- Protects the bare steel shaft end of a hydraulic pump from knocks, dirt and rust between our shop and the customer's machine.
- The fitter pulls it off by hand, without tools, and throws it away. It must not fall off in transport.
- Datum: the shaft's tip and axis.
- Shaft end: 50 mm in diameter with a 1.5 mm chamfer at the tip. At 82 mm from the tip it steps up to about 53 mm.
- A key is already fitted: 14 mm wide, from 5 to 75 mm behind the tip, its top 28.5 mm from the axis. It must be covered too.
- No load but handling; the shaft may carry a film of oil.
- Yearly need: 2,000, one for each pump.

A soft cap that grips by its own stretch needs no clip or tape, so I mould it in LDPE.

The bore is 49.2 mm at the closed end and opens by 1° a side to 52.0 mm at the mouth. It therefore slides on freely and only tightens over the last 23 mm. The stretch there is at most 0.8 / 49.2 = 1.6%, which LDPE takes easily and a hand can overcome. The same taper lets the moulding leave its core.

A channel along one side follows the key, 14 mm wide and 28.5 mm from the axis at the closed end, and widens with the same draft. The key is covered over its whole length.

The inside is 80 mm deep, so the mouth stops 2 mm short of the shaft's step and the end can seat on the tip. The wall is an even 1.5 mm all round, with rounded edges at the closed end.

The model, in build123d:

```python
"""Shaft sleeve."""

from build123d import *

SHAFT_D = 50
KEY_W = 14
KEY_H = 9
KEY_DEPTH = 5.5
SLEEVE_WALL, SLEEVE_L, SLEEVE_DRAFT, SLEEVE_GRIP = 1.5, 80, 1, 0.8


def sleeve_form(wall):
    """Shaft end and key, grown by a wall, with draft toward the mouth."""
    with BuildPart() as part:
        with BuildSketch(Plane.XY.offset(-wall)):
            Circle((SHAFT_D - SLEEVE_GRIP) / 2 + wall)
        extrude(amount=SLEEVE_L + wall, taper=-SLEEVE_DRAFT)
        with BuildSketch(Plane.XY.offset(-wall)):
            Rectangle(SHAFT_D / 2 - KEY_DEPTH + KEY_H + wall, KEY_W + 2 * wall, align=(Align.MIN, Align.CENTER))
        extrude(amount=SLEEVE_L + wall, taper=-SLEEVE_DRAFT)
        fillet(part.faces().sort_by(Axis.Z)[0].edges(), 0.5 + wall / 2)
    return part.part


with BuildPart() as part:
    add(sleeve_form(SLEEVE_WALL))
    add(sleeve_form(0), mode=Mode.SUBTRACT)

result = part.part
```
